The rear wheel pair of a 143 kg display rover rocks ±15° on one fixed, horizontal pin. Distances run from the bogie's outer face toward the body. A greased bronze bush with a 30.0 mm bore turns on the pin from −10 to 50 mm. An end cap with a 30 mm recess seats on the pin's end at −13 mm, held by a central M8 screw that enters by 12 mm. A stop collar grips from 50 to 67 mm and a wall flange from 69 to 90 mm, both bored 30 mm. Upright 10 mm spring pins cross them at 58.7 and 76.5 mm, and carry 220 N·m of stop torque. A sleeve with a 30 mm bore runs from 93 to 185 mm. A rock at one wheel can bend the pin with 440 N·m about the vertical and 380 about the horizontal. Dry sand is about. Two a year.

Bending decides this pin. With an upright 10 mm hole, a 30 mm section keeps about 2,480 mm³ against bending about the vertical, because the hole lies along the neutral axis. So 440 N·m gives 180 MPa. About the horizontal the hole leaves 1,310 mm³, and 380 N·m gives 290. Even summed, that is 470 MPa. Tempered 42CrMo4 yields at 650 and is sold ready treated, so I turn it as it comes.

Three diameters share the 188 mm length. The journal is 29.92 mm, for 0.08 mm of play in the bush. The body is 29.96 mm, a close fit in collar and flange. The tail is 29.70 mm, so it slides 82 mm into the sleeve without binding.

The outer end is tapped M8, 16 mm deep, for the cap's screw. Both cross holes are drilled in one jig, which keeps them parallel. Zinc plating protects the pin, with the journal and seats masked to hold their sizes.

CAD program (CadQuery, mm):

```python
"""Rear pin."""

import cadquery as cq

BEAM_T = 30
PIN_D = 30
BUSH_TO = 50
BUSH_PLAY = 0.08
END_PLAY, PIN_END, PIN_INSIDE, PIN_TAP = 0.2, -13, 85, 16
COLLAR_Z = BEAM_T + 1
COLLAR_GRIP = 17
CROSS_PIN_D = 10
COLLAR_SEAT = BUSH_TO + END_PLAY - COLLAR_Z
COLLAR_T = COLLAR_SEAT + COLLAR_GRIP
FLANGE_PIN_H = 13.5
REAR_FACE_X = -660
BODY_X = -35
BODY_L = 1070
PITCH = {3: 0.5, 4: 0.7, 5: 0.8, 6: 1, 8: 1.25, 10: 1.5, 14: 1.5, 16: 1.5}

REAR_REACH = BODY_X - BODY_L / 2 - REAR_FACE_X


def pin_outside(reach):
    """A pivot pin: journal, body, and a slack tail in the sleeve."""
    journal, body = (PIN_D - BUSH_PLAY) / 2, PIN_D / 2 - 0.02
    return (
        cq.Workplane("XZ")
        .polyline([
            (0, PIN_END),
            (journal, PIN_END),
            (journal, BUSH_TO),
            (body, BUSH_TO + 1),
            (body, reach),
            (body - 0.13, reach + 2),
            (body - 0.13, reach + PIN_INSIDE),
            (0, reach + PIN_INSIDE),
        ])
        .close()
        .revolve(360, (0, 0, 0), (0, 1, 0))
        .faces("<Z").edges().chamfer(1)
        .faces(">Z").edges().chamfer(1.5)
    )


def tap(m, depth):
    """Blind threads, drilled three pitches deeper."""
    mouth = cq.Workplane("XY", origin=(0, 0, PIN_END))
    thread = mouth.circle(m / 2).extrude(depth)
    drill = mouth.circle((m - PITCH[m]) / 2).extrude(depth + 3 * PITCH[m])
    return thread.union(drill)


COLLAR_PIN = COLLAR_T - COLLAR_GRIP / 2

reach = REAR_REACH

cross_holes = (
    cq.Workplane("XZ")
    .pushPoints([(0, COLLAR_Z + COLLAR_PIN), (0, reach - FLANGE_PIN_H)])
    .circle(CROSS_PIN_D / 2)
    .extrude(PIN_D / 2, both=True)
)

pin = pin_outside(reach).cut(tap(8, PIN_TAP)).cut(cross_holes)

result = pin
```
